An equipment tray of up to 12 kg is fixed at one end inside an underwater vehicle's hull tube; this part closes its free end and rests that end in the tube's Ø198 aluminium bore, over which the tube is slid on and off and in which O-rings also seal. From the tube's axis, it meets the ends of 10 x 20 mm rails on edge at (±80, -10) and, on one of the two trays, (±26, -74), each with two M4 threads 11 mm apart, and on its outer face it carries a 1 kg stack of trim weights on two M3 at (±13, -50), a leak probe on one M3 at (-10, -91.5) and, on that same tray, four M16 x 1.5 connectors at 10 mm below the axis, 38 mm apart. Cables must pass above the rails; 100 a year.

Because the disc rubs on a bore that must also seal, it should be softer than aluminium. Acetal slides dry and will not score it. I laser-cut it from 8 mm sheet, then drill, tap and countersink it in a jig.

At Ø197 it has 0.5 mm all round, so the tube slides over it freely yet the tray cannot sag far. Its share of the tray is only about 60 N. The 8 mm thickness gives the M16 connectors five turns of thread and the M3 screws at least twelve.

The upper part is one large window of 80 mm radius that starts 8 mm above the axis. It passes the cables and leaves a 10 mm web over the connectors' holes. The rail screws are countersunk in the outer face. Both trays get the same disc, with all holes in it, so there is only one piece to make and stock.

The part in CadQuery (millimetres):

```python
"""Tray disc. Rides in the tube and carries a stack of trim weights; on the tray with four rails it also holds the four connectors. Origin: the face toward the rails, which is up."""

import math

import cadquery as cq

CLEARANCE = {3: 3.4, 4: 4.5, 5: 5.5, 6: 6.6}
SUNK_HEAD = 2.24  # ISO 10642 head, in thread diameters
DISC_R = 98.5
DISC_T = 8
DISC_CORNER = 6
UPPER_WINDOW = (80, 8, 80)
JOINT_PLUGS, JOINT_PLUG_Z = {"safety": -57, "payload": -19, "log": 19, "sensor": 57}, -10
JOINT_SOCKET_D = 16
RAIL_H = 20
RAIL_SCREW_Z = 5.5
SIDE_RAILS, PAYLOAD_RAILS = ((-80, -RAIL_H / 2), (80, -RAIL_H / 2)), ((-26, -74), (26, -74))
TRIM_DISC_Z = -50
STUD_PLATE_YS = (-13, 13)
PROBE_HOLE_X = -10
BILGE_PROBE_Z = -91.5


def rail_screws(rails):
    return [(y, z + side * RAIL_SCREW_Z) for y, z in rails for side in (-1, 1)]


BELLY = cq.Plane(origin=(0, 0, -DISC_T), xDir=(1, 0, 0), normal=(0, 0, -1))
RAIL_SCREWS = rail_screws(SIDE_RAILS + PAYLOAD_RAILS)
BILGE_SCREW = (PROBE_HOLE_X, BILGE_PROBE_Z)
DISC_TAPS = [BILGE_SCREW, *[(y, TRIM_DISC_Z) for y in STUD_PLATE_YS]]
JOINT_SOCKETS = [(y, JOINT_PLUG_Z) for y in JOINT_PLUGS.values()]


def tray_window(r, low, high):
    half = math.sqrt(r**2 - low**2)
    return (
        cq.Workplane("XY")
        .moveTo(-half, low)
        .lineTo(half, low)
        .threePointArc((0, high), (-half, low))
        .close()
        .extrude(-DISC_T)
        .edges("|Z")
        .fillet(DISC_CORNER)
    )


disc = (
    cq.Workplane("XY")
    .circle(DISC_R)
    .extrude(-DISC_T)
    .cut(tray_window(*UPPER_WINDOW))
    # the belly plane's y points the other way
    .copyWorkplane(cq.Workplane(BELLY))
    .pushPoints([(x, -y) for x, y in RAIL_SCREWS])
    .cskHole(CLEARANCE[4], SUNK_HEAD * 4, 90, DISC_T)
    .copyWorkplane(cq.Workplane("XY"))
    .pushPoints(DISC_TAPS)
    .hole(3, DISC_T)
    .copyWorkplane(cq.Workplane("XY"))
    .pushPoints(JOINT_SOCKETS)
    .hole(JOINT_SOCKET_D, DISC_T)
)

result = disc
```
